We need the robot arm's upper link, from elbow to wrist. The wrist's axis is the origin, the elbow's is at (0, -182), and heights start at the link's underside.

Under the elbow is a 44 mm hub with four M3 threads on radius 18. Its bearing's 24 mm outer ring lies flush with the hub's top and must be held down, while a 17.5 neck rises through. The wrist's post stands inside on a 38 mm foot, M3 threads on radius 14.5. A belt tensioner has its M3 thread at (10.5, -130). The belt's back runs at radius 29.5 round the wrist and 15.1 round the elbow. Wheels and hose drum reach 30.5 high, and a 3 mm lid closes the top.

The lower link's lid passes 2 mm below. The elbow turns the link with up to 7 N m. Keep it light. Cleanroom, twenty a year.

A tub suits this link: it is stiff, encloses the belt and opens from above. It is milled from 6061 plate and anodised. With 4.5 walls and a 3 floor it weighs about 0.34 kg (17 200 mm² x 31, less 14 600 mm² x 28); solid it would be 1.4.

The outline is 72 wide with round ends. Walls 31 high keep the lid 0.5 above the drum. Six M2 threads for the lid sit in bosses of radius 2, so the belt passes the one at the wrist with 1 mm to spare. Pocket corners of 6.5 suit a 12 mm cutter.

The floor has a 21.5 hole at the elbow. Its edge holds the bearing's outer ring down and clears the neck by 2. Four screws there share 7 N m at radius 18, about 97 N each. The holes for post and tensioner are countersunk from below, because the lower lid is only 2 away.

The part in build123d (millimetres):

```python
"""Upper link."""

from functools import cache
from math import acos, atan2, cos, degrees, dist, radians, sin
from build123d import *

PITCH = {2: 0.4, 2.5: 0.45, 3: 0.5, 4: 0.7, 5: 0.8, 6: 1, 8: 1.25, 10: 1.5, 12: 1.75}
CLEAR = {2: 2.4, 2.5: 2.9, 3: 3.4, 4: 4.5, 5: 5.5, 6: 6.6, 8: 9, 12: 12.5}


def polar(r, angle):
    return r * cos(radians(angle)), r * sin(radians(angle))


def angle_to(a, b):
    return degrees(atan2(b[1] - a[1], b[0] - a[0]))


def circle_of(r, count, start=0, centre=(0, 0)):
    return [(centre[0] + u, centre[1] + v) for u, v in (polar(r, start + k * 360 / count) for k in range(count))]


LINK_L = 182
SHOULDER_R = 45
LINK_R = 36
LINK_WALL = 4.5
LINK_FLOOR = 3
LINK_CORNER = 6.5
LID_T = 3
LID_INSET = 3.5
LID_SCREW_END = 42
ELBOW_LID_SCREW = 160
UPPER_BOSS_R = 2
UPPER_H = 34
IDLER_AT = {"Elbow": (14.5, -122), "Wrist": (10.5, -135)}
IDLER_THROW = {"Elbow": -3, "Wrist": 5}  # lets out 1.3 of the lower belt and 2 of the upper, or takes up 1.7 and 2.5
IDLER_SCREW = {joint: (x, y + IDLER_THROW[joint]) for joint, (x, y) in IDLER_AT.items()}
POST_FOOT_SCREWS = circle_of(14.5, 4, 45)
RACE_OUT = 21.5
ELBOW_HUB_SCREWS = circle_of(18, 4, 45)
ADD, CUT = Mode.ADD, Mode.SUBTRACT
WAYS = {"+X": (1, 0, 0), "-X": (-1, 0, 0), "+Y": (0, 1, 0), "-Y": (0, -1, 0), "+Z": (0, 0, 1), "-Z": (0, 0, -1)}


def plane(axis, level):
    """The sketch plane across an axis: (x, y) across Z, (x, z) across Y, (y, z) across X."""
    return {"X": Plane.YZ.offset(level), "Y": Plane.XZ.offset(-level), "Z": Plane.XY.offset(level)}[axis]


def spot(point, level, axis):
    u, v = point
    return {"X": (level, u, v), "Y": (u, level, v), "Z": (u, v, level)}[axis]


def shifted(points, by):
    return [(u + by[0], v + by[1]) for u, v in points]


def outline(corners):
    """A sketch through corners (u, v) or (u, v, radius)."""
    with BuildSketch() as sketch:
        with BuildLine():
            Polyline(*(c[:2] for c in corners), close=True)
        make_face()
        for corner in corners:
            if len(corner) > 2:
                fillet(sketch.vertices().sort_by_distance((*corner[:2], 0))[0], corner[2])
    return sketch.sketch


def wrapped(*wheels):
    """Arcs and tangents, anticlockwise round circles (centre, radius); a negative radius presses in from outside."""
    pairs = list(zip(wheels, wheels[1:] + wheels[:1]))
    normals = [angle_to(a, b) - degrees(acos((ra - rb) / dist(a, b))) for (a, ra), (b, rb) in pairs]
    with BuildSketch() as sketch:
        with BuildLine():
            for ((a, ra), (b, rb)), meets, leaves in zip(pairs, normals[-1:] + normals, normals):
                sweep = (leaves - meets) % (360 if ra > 0 else -360)
                arc = ThreePointArc(*shifted([polar(ra, meets + k * sweep / 2) for k in range(3)], a))
                Line(arc @ 1, *shifted([polar(rb, leaves)], b))
        make_face()
    return sketch.sketch


def pear(r0, r1, end):
    return wrapped(((0, 0), r0), (end, r1))


def pad(sketch, a, b, axis="Z", mode=ADD):
    extrude(plane(axis, min(a, b)) * sketch, abs(b - a), dir=WAYS["+" + axis], mode=mode)


def rounds(points, d, a, b, axis="Z", mode=ADD):
    with Locations(*on(points, (a + b) / 2, "+" + axis)):
        Cylinder(d / 2, abs(b - a), mode=mode)


def holes(points, d, a, b, axis="Z"):
    rounds(points, d, a, b, axis, CUT)


@cache
def hole_form(*profile):
    with BuildPart() as form:
        turned([(0, 0), *((d / 2, depth) for d, depth in profile), (0, profile[-1][1])])
    return form.part


def formed_holes(points, face, back, axis, *profile):
    """Holes from face toward back, by their corners (diameter, depth)."""
    form = hole_form(*profile)
    with Locations(*on(points, face, ("+" if back > face else "-") + axis)):
        add(form, mode=CUT)


def tapped(points, m, mouth, end, axis="Z"):
    """Blind threads from mouth to end, drilled two pitches deeper."""
    depth, core = abs(end - mouth), m - PITCH[m]
    formed_holes(points, mouth, end, axis, (m, 0), (m, depth), (core, depth), (core, depth + 2 * PITCH[m]))


def on(points, level, way="+Z"):
    """Places at points of a face, with their z along way."""
    turn = Plane((0, 0, 0), x_dir=WAYS["+Y" if way[1] == "X" else "+X"], z_dir=WAYS[way]).location
    return [Pos(*spot(p, level, way[1])) * turn for p in points]


def countersunk(points, m, face, back, axis="Z"):
    """Seats for ISO 10642 heads."""
    formed_holes(points, face, back, axis, (2.24 * m, 0), (CLEAR[m], 1.12 * m - CLEAR[m] / 2), (CLEAR[m], abs(back - face)))


def turned(profile, mode=ADD):
    """Revolves corners (radius, z) about z."""
    revolve(Plane.XZ * outline(profile), Axis.Z, mode=mode)


ELBOW = (0, -LINK_L)


def lid_screws(r):
    """Round a link whose inner end has the radius r."""
    rows = [LID_SCREW_END, LINK_L - LID_SCREW_END] + [ELBOW_LID_SCREW] * (r == SHOULDER_R)
    flanks = [(side * (r + (LINK_R - r) * along / LINK_L - LID_INSET), -along) for side in (-1, 1) for along in rows]
    return [(0, r - LID_INSET), (0, LID_INSET - LINK_L - LINK_R), *flanks]


def link_pocket(r, boss_r):
    with BuildSketch() as pocket:
        add(pear(r - LINK_WALL, LINK_R - LINK_WALL, ELBOW))
        with Locations(*lid_screws(r)):
            Circle(boss_r, mode=CUT)
        fillet([v for v in pocket.vertices() if any(dist((v.X, v.Y), p) < 3 for p in lid_screws(r))], LINK_CORNER)
    return pocket.sketch


def link_tub(r, height, pocket, joint):
    top = height - LID_T
    pad(pear(r, LINK_R, ELBOW), 0, top)
    pad(pocket, LINK_FLOOR, top, mode=CUT)
    tapped(lid_screws(r), 2, top, top - 6.5)
    countersunk([IDLER_SCREW[joint]], 3, 0, LINK_FLOOR)


pocket = link_pocket(LINK_R, UPPER_BOSS_R)
with BuildPart() as piece:
    link_tub(LINK_R, UPPER_H, pocket, "Wrist")
    holes([ELBOW], RACE_OUT, 0, LINK_FLOOR)
    holes(shifted(ELBOW_HUB_SCREWS, ELBOW), CLEAR[3], 0, LINK_FLOOR)
    countersunk(POST_FOOT_SCREWS, 3, 0, LINK_FLOOR)

result = piece.part
```
